- Job: take the motor pinion's motion in a micro servo and pass it on, slower, to the next wheel.
- Datum: its axis, a fixed 1.2 steel pin; z = 0 is the 2.2 diameter pad it rests on.
- Input: 9-tooth pinion, module 0.2, shift +0.6, tip 2.38, axis 5.5 away, z = -0.2 to 1.8. Reduction 47:9.
- Output: 39-tooth wheel, module 0.25, shift -0.45, 10.0 across, axis 6.0 away on the opposite side, z = 0.9 to 1.8. Reduction 39:9. It is lowered into mesh from above.
- Pressure angle 20 degrees.
- Another gear rests on top at z = 2.0. The recess round the input end is 9.7 across.
- 4.9 mN m at stall; 4,980 rpm unloaded, both ways.
- Greased; air from dry to humid.
- 2,000,000 a year.

This gear turns fast and carries little: about 1 N at the wheel and 4.4 N at its pinion. Plain nylon suits it, injection moulded in one piece so that wheel and pinion can't slip on each other.

The wheel has 47 teeth and is 0.7 thick. Nylon takes up water and grows by about 0.5 %, which would close a mesh this fine. I mould the wheel's teeth 0.03 further in, at 9.34 across, and they reach their working depth in room air.

The pinion has nine teeth of module 0.25, shifted out by 0.45 module to 2.94 across. It is 1.3 long and ends at z = 2.0, where it carries the gear above. Its top is chamfered so the next wheel slides into mesh.

The bore is 1.23, free on the pin. Three gates in a ring fill the wheel evenly, and their scars lie in dimples 0.15 deep, outside the pad.

CAD program (FreeCAD, mm):

```python
"""First gear."""

import math
import FreeCAD as App
import Part
from FreeCAD import Vector

TAB_Z = 16.5
DECK_Z = TAB_Z
FIT = 0.1
GEAR_LEAD_IN = 0.15
WELL_DEPTH = 0.3
STAGES = [(0.2, 9, 47), (0.25, 9, 39), (0.25, 10, 37), (0.35, 8, 25)]
CENTRES = [5.5, 6, 6, 6]
PINION_SHIFTS = [0.6, 0.45, 0.75, 0.8]  # in modules; they share the tooth stress between pinion and wheel
PINION_ADDENDA, PINION_DEDENDA = [1.45, 1.38, 1.56, 1.43], [0.5, 0.52, 0.52, 0.6]  # working depths in modules; in room air the contact ratios stay over 1.1 with all play taken up
PRESSURE_ANGLE, TIP_CLEARANCE, BACKLASH = 20, 0.2, 0.1  # the last two in modules
SWELL_ALLOWANCES = [0.03, 0.03, 0, 0]  # the plain nylon wheels' teeth are moulded so much further in, and grow to their working depth in room air
WHEEL_FACES = [0.7, 0.9, 2.4, 3.6]
PAD_H = 0.15
WHEEL_GAP = 0.2
TOOTH_CHAMFER = 0.3
BORE_PLAY = 0.03  # across; the bore is moulded on a ground core pin
PIN_D = 1.2
DIMPLE_D = 1.1
DIMPLE_DEPTH = 0.15
DIMPLES = 3
DIMPLE_R = 2.9
WELL_Z = DECK_Z - WELL_DEPTH
WHEEL_Z = [WELL_Z + PAD_H + k * WHEEL_GAP + sum(WHEEL_FACES[:k]) for k in range(4)]
GEAR_GATES = [Vector(DIMPLE_R * math.cos(math.tau * k / DIMPLES), DIMPLE_R * math.sin(math.tau * k / DIMPLES), 0) for k in range(DIMPLES)]


def revolved(points):
    """The solid that a profile of (radius, height) points sweeps around the z axis."""
    corners = [Vector(r, 0, z) for r, z in points]
    profile = Part.Face(Part.makePolygon(corners + corners[:1]))
    return profile.revolve(Vector(0, 0, 0), Vector(0, 0, 1), 360)


def bore(d, depth, lead_in):
    """The room of a hole from z = 0 upward, with a chamfer at its mouth."""
    return revolved([(0, 0), (d / 2 + lead_in, 0), (d / 2, lead_in), (d / 2, depth), (0, depth)])


def dimple(d):
    """The room of a gate's dimple in a face at z = 0 that looks down."""
    return Part.makeCone(d / 2, d / 2 - DIMPLE_DEPTH, DIMPLE_DEPTH)


def polar(r, degrees):
    return Vector(r * math.cos(math.radians(degrees)), r * math.sin(math.radians(degrees)), 0)


def involute(angle):
    return math.tan(angle) - angle


def base_radius(module, count):
    return module * count / 2 * math.cos(math.radians(PRESSURE_ANGLE))


def teeth(module, count, shift, radii, first):
    """An involute spur gear with a tooth at the angle first. The flanks work from foot to tip, and one full fillet joins each pair of feet."""
    root_r, foot_r, tip_r = radii
    pressure, base_r = math.radians(PRESSURE_ANGLE), base_radius(module, count)
    thickness = module * (math.pi / 2 + 2 * shift * math.tan(pressure) - BACKLASH / 2)

    def half_angle(r):
        return math.degrees(thickness / (module * count) + involute(pressure) - involute(math.acos(base_r / r)))

    def flank_edge(middle, side):
        curve = Part.BSplineCurve()
        curve.interpolate([polar(r, middle + side * half_angle(r)) for r in flank])
        return curve.toShape()

    step, edges = 360 / count, []
    half_gap = step / 2 - half_angle(foot_r)
    lean = half_gap + math.degrees(math.acos(base_r / foot_r))
    handle = 4 / 3 * (polar(foot_r, half_gap).x - root_r) / math.cos(math.radians(lean))
    flank = [foot_r + (tip_r - foot_r) * share for share in (0, 0.03, 0.12, 0.3, 0.6, 1)]
    for middle in (first + k * step for k in range(count)):
        edges.append(flank_edge(middle, -1))
        edges.append(Part.Arc(*(polar(tip_r, middle + side * half_angle(tip_r)) for side in (-1, 0, 1))).toShape())
        edges.append(flank_edge(middle, 1))
        gap = middle + step / 2
        feet = [polar(foot_r, gap + side * half_gap) for side in (-1, 1)]
        inward = [polar(-handle, gap + side * lean) for side in (-1, 1)]
        fillet = Part.BezierCurve()
        fillet.setPoles([feet[0], feet[0] + inward[0], feet[1] + inward[1], feet[1]])
        edges.append(fillet.toShape())
    return Part.Face(Part.Wire(edges))


def working_angle(stage):
    module, pinion, wheel = STAGES[stage]
    return math.acos(base_radius(module, pinion + wheel) / CENTRES[stage])


def mesh_radii(stage):
    """Root, foot and tip radius of a stage's pinion, and of its wheel. A flank's foot is where the mate's tip first meets it."""
    module, pinion, wheel = STAGES[stage]
    centres = CENTRES[stage]
    bases = [base_radius(module, count) for count in (pinion, wheel)]
    tips = [module * (pinion / 2 + PINION_ADDENDA[stage]), centres - module * (pinion / 2 - PINION_DEDENDA[stage])]
    rolls = [centres * math.sin(working_angle(stage)) - math.sqrt(tip ** 2 - base ** 2) for tip, base in zip(tips, bases)]
    return [(centres - tips[mate] - TIP_CLEARANCE * module, math.hypot(bases[own], max(rolls[mate], 0)), tips[own]) for own, mate in ((0, 1), (1, 0))]


def pinion_plan(stage, toward):
    """The pinion of a stage, with a tooth toward its wheel."""
    module, count, _ = STAGES[stage]
    return teeth(module, count, PINION_SHIFTS[stage], mesh_radii(stage)[0], toward)


def wheel_plan(stage, toward):
    """The wheel of a stage, shifted to suit its centres and its swelling, with a gap toward its pinion."""
    module, pinion, count = STAGES[stage]
    pressure = math.radians(PRESSURE_ANGLE)
    shift = (involute(working_angle(stage)) - involute(pressure)) * (pinion + count) / (2 * math.tan(pressure)) - PINION_SHIFTS[stage]
    allowance = SWELL_ALLOWANCES[stage]
    return teeth(module, count, shift - allowance / module, [r - allowance for r in mesh_radii(stage)[1]], toward + 180 / count)


stage = 0
wheel_toward = 180
pinion_toward = 0
top = WHEEL_Z[2]
shaft_d = PIN_D

height, tip_r = top - WHEEL_Z[stage], mesh_radii(stage + 1)[0][2]
wheel = wheel_plan(stage, wheel_toward).extrude(Vector(0, 0, WHEEL_FACES[stage]))
pinion = pinion_plan(stage + 1, pinion_toward).extrude(Vector(0, 0, height - WHEEL_FACES[stage]))
gear = wheel.fuse(pinion.translated(Vector(0, 0, WHEEL_FACES[stage])))
# The pinion's teeth are chamfered where the next wheel slides into mesh
gear = gear.cut(revolved([(tip_r - TOOTH_CHAMFER, height), (tip_r + FIT, height - TOOTH_CHAMFER - FIT), (tip_r + FIT, height)]))
gear = gear.cut(bore(shaft_d + BORE_PLAY, height, GEAR_LEAD_IN))
for gate in GEAR_GATES:
    gear = gear.cut(dimple(DIMPLE_D).translated(gate))

result = gear
Part.show(result)
```
